The top cover of a mixer's control enclosure also carries the mains switch. Datum: the enclosure's rim on its axis; z is up, y is back.

- Enclosure mouth: 104 mm outside, 99 mm inside at the rim and 98 mm inside 3 mm below it, flat at the back with its outer face at y 44.5 and a 2.3 mm wall.
- Two metal pillars at x ±38 end at z 0, 7 mm across flats, tapped M3, 7 mm deep.
- Display board: upright, 1.6 mm thick, middle at y -30.2, top edge at z -3. Its top needs holding; it is already in place when the cover goes on.
- Rocker switch, sealed to IP65: 19 × 12.7 mm body, snaps into a wall of 2.5 mm, pressed with 4 N.
- Mains wiring is underneath. Drips and ethanol fall on top.
- The cover comes off for service.
- Quantity: 1,000 a year.

The cover must insulate, resist flame and hold a snap-in switch, so I mould it in V0 ABS with a 2.5 mm top.

It is a shallow dish, 101 mm across and 6 mm high, with a rounded edge so that drips run off. A lip 3 mm deep fits inside the enclosure with 0.3 to 0.5 mm of clearance and locates the cover.

The dish alone would end up to 1.5 mm inside the enclosure's edge, and drips would run onto an unsealed joint above the mains wiring. So a skirt goes round the outside of the rim, 3 mm deep and 2 mm thick with 0.5 mm of clearance, which makes the cover 109 mm across. It hangs from a brim 2.5 mm thick, like the top; a dish widened at its full height would be 6 mm thick there and sink as it cools.

Two bosses stand on the pillars, so the screws clamp the plastic straight against metal and do not bend the top. Their heads sit in recesses 3.5 mm deep, below the surface. These recesses hold liquid over 3.4 mm holes, so a rubber washer 6 mm across and 0.5 mm thick seals each hole under the screw's head. It is of EPDM, which stands ethanol. An M3 × 8 screw then enters the pillar by 5 mm.

Two forked ribs reach down to the display board. Their slots are 1.8 mm wide for the 1.6 mm board and flare to several times that at the mouth, so they find the board's edge blind. They leave 0.2 mm above it.

The switch opening is in the middle, 19.2 × 12.9 mm. Lip, skirt, bosses and ribs are all tapered to leave the mould.

The part in FreeCAD (millimetres):

```python
"""Lid."""

import FreeCAD as App
import Part
from FreeCAD import Vector

CAP_TOP_D = 104
CAP_H = 47
CAP_BACK = 44.5
WALL = 2.5
LID_D = 101
LID_H = 6
LIP_H = 3
SKIRT_H, SKIRT_T, SKIRT_GAP = 3, 2, 0.5
PILLAR_X = 38
BOARD_T = 1.6
DISPLAY_BOARD_W, DISPLAY_BOARD_H, DISPLAY_BOARD_Y, DISPLAY_BOARD_Z = 62, 38, -29.4, 6
FORK_X, FORK_DEPTH, FORK_LEAD_IN = 23.5, 6.5, 2.5
ROCKER_AT = (0, 0)
ROCKER_W = 19
ROCKER_D = 12.7
PILLAR_AT = [(-PILLAR_X, 0), (PILLAR_X, 0)]
TAPER = 0.017455064928217585  # tangent of 1 degree


def prism(points, length):
    """A solid from a closed outline in a plane of constant x, extruded along x."""
    return Part.Face(Part.makePolygon(points + points[:1])).extrude(Vector(length, 0, 0))


def fork(foot):
    """Two ribs that stand on a floor at z = 0, with flared slots for the display board's edge at z = foot."""
    top, half = foot + FORK_DEPTH, BOARD_T / 2 + 0.1
    flank = [(half, foot), (half + 0.05, top - FORK_LEAD_IN), (half + FORK_LEAD_IN, top)]
    inset = top * TAPER
    x, y = 1.8 / 2, 9 / 2
    # a wedge narrows along y, so it is stood up afterwards
    rib = Part.makeWedge(-x, 0, -y, -y + inset, -x + inset, x, top, y, y - inset, x - inset)
    rib = rib.rotated(Vector(0, 0, 0), Vector(1, 0, 0), 90)
    ribs = rib.translated(Vector(-FORK_X, 0, 0)).fuse(rib.translated(Vector(FORK_X, 0, 0)))
    outline = flank + [(-y, z) for y, z in flank[::-1]]
    slot = prism([Vector(-DISPLAY_BOARD_W / 2, y, z) for y, z in outline], DISPLAY_BOARD_W)
    return ribs.cut(slot)


def flat_backed(r_bottom, r_top, z_bottom, z_top, back, lean, rounding=0):
    """A round body whose back is cut off at y = back, leaning inward as z rises."""
    body = Part.makeCone(r_bottom, r_top, z_top - z_bottom, Vector(0, 0, z_bottom))
    if rounding:
        rim = [e for e in body.Edges if e.CenterOfMass.z > z_top - 0.01]
        body = body.makeFillet(rounding, rim)
    low, high = -2 * LID_H, 2 * LID_H
    behind = prism([
        Vector(-LID_D, back - lean * low, low),
        Vector(-LID_D, LID_D, low),
        Vector(-LID_D, LID_D, high),
        Vector(-LID_D, back - lean * high, high),
    ], 2 * LID_D)
    return body.cut(behind)


lip, ceiling = CAP_TOP_D / 2 - WALL - 0.5, LID_H - WALL
lid = flat_backed(LID_D / 2, LID_D / 2 - 2, 0, LID_H, CAP_BACK - 0.3, 0.05, 4)
# a brim with a skirt leads drips past the enclosure's rim, which stands between skirt and lip
skirt = CAP_TOP_D / 2 + SKIRT_GAP
lid = lid.fuse(flat_backed(skirt + SKIRT_T + 0.05, skirt + SKIRT_T - 0.05, -SKIRT_H, WALL, CAP_BACK + SKIRT_GAP + SKIRT_T, 0.02, 3))
lid = lid.cut(flat_backed(skirt + 0.05, skirt, -SKIRT_H, 0, CAP_BACK + SKIRT_GAP, 0.02))
lid = lid.fuse(flat_backed(lip - 0.3, lip, -LIP_H, 0, CAP_BACK - WALL - 0.1, -0.05))
lid = lid.cut(flat_backed(lip - 1.8, lip - 2.2, -LIP_H, ceiling, CAP_BACK - WALL - 1.6, 0.05, 2))

for x, y in PILLAR_AT:
    lid = lid.fuse(Part.makeCone(5, 5.2, LID_H - WALL, Vector(x, y, 0)))
    # room for the screw's head on a rubber washer 0.5 thick
    lid = lid.cut(Part.makeCone(3.2, 3.3, LID_H - WALL, Vector(x, y, WALL)))
    lid = lid.cut(Part.makeCylinder(1.7, LID_H + 2, Vector(x, y, -1)))
lid = lid.removeSplitter()

boss_edges = [
    e for e in lid.Edges
    if isinstance(e.Curve, Part.Circle)
    and abs(e.Curve.Radius - 5.2) < 0.01
    and abs(e.CenterOfMass.z - ceiling) < 0.01
]
lid = lid.makeFillet(0.7, boss_edges)

ribs = fork(CAP_H + LID_H - WALL - DISPLAY_BOARD_Z - DISPLAY_BOARD_H - 0.2)
ribs = ribs.rotated(Vector(0, 0, 0), Vector(0, 1, 0), 180)
lid = lid.fuse(ribs.translated(Vector(0, DISPLAY_BOARD_Y - BOARD_T / 2, LID_H - WALL)))

rocker_w, rocker_d = ROCKER_W + 0.2, ROCKER_D + 0.2
rocker_corner = Vector(ROCKER_AT[0] - rocker_w / 2, ROCKER_AT[1] - rocker_d / 2, 0)
lid = lid.cut(Part.makeBox(rocker_w, rocker_d, LID_H, rocker_corner))

result = lid.removeSplitter()
Part.show(result)
```
